On the back of a drone's wing, under a hatch, fourteen leads run aft above the fuel tank and must stay in order and apart. Eight are motor leads of 4.5 mm, four to a side, which later dive through openings 22 mm wide at 58 mm from the centre. Six are signal leads of 2.5 mm, which come from plugs 7 mm apart, centred. The part stands across the wing on a skin that is straight from side to side, with nearly 13 mm of height below the hatch at the tightest place. Leads must go in and out by hand; petrol vapour and vibration are present. Three in each aircraft make 180 a year.

Nothing here carries load, so a strip of 4 mm plywood cut by laser will do, sealed against petrol and bonded to the skin. It is 156 mm long and 9 mm high, which leaves nearly 4 mm under the hatch.

Each lead has a round seat with a narrower mouth at the top: 3.15 mm for a 4.5 mm lead and 1.75 mm for a 2.5 mm one. The soft insulation is pressed through and then stays put under vibration, with no strap to undo.

The motor leads sit 46, 55, 64 and 73 mm from the centre. That is close to even about the openings at 58 mm, so none has to swerve far, and it leaves one lead's width of air between neighbours. The signal seats keep the plugs' 7 mm spacing, so those leads run straight. Under the large seats 3.75 mm of wood remains.

The model, in CadQuery:

```python
"""Lead comb. It stands across the wing's back, on y = 0."""

import cadquery as cq

FRAME_T = 4
MOTOR_LEAD_D = 4.5
SIGNAL_D = 2.5
HEADER_PITCH = 7
COMB = (156, 9)
COMB_RISE = 6
COMB_X, COMB_PITCH = 46, 2 * MOTOR_LEAD_D  # from the centre to the innermost motor lead on each side, and from each to the next; the signal leads lie in the middle, in line with their plugs


def lead_seats(diameter, xs):
    """The leads' bores, each with a narrower mouth toward +y, through which the lead is pressed."""
    points = [(x, COMB_RISE) for x in xs]
    bores = cq.Workplane("XY").pushPoints(points).circle(diameter / 2).extrude(FRAME_T, both=True)
    mouths = (
        cq.Workplane("XY")
        .pushPoints(points)
        .rect(0.7 * diameter, 2 * diameter, centered=(True, False))
        .extrude(FRAME_T, both=True)
    )
    return bores.union(mouths)


motor = lead_seats(MOTOR_LEAD_D, [s * (COMB_X + k * COMB_PITCH) for s in (1, -1) for k in range(4)])
signal = lead_seats(SIGNAL_D, [(k - 2.5) * HEADER_PITCH for k in range(6)])

result = (
    cq.Workplane("XY")
    .box(*COMB, FRAME_T, centered=(True, False, True))
    .cut(motor)
    .cut(signal)
)
```
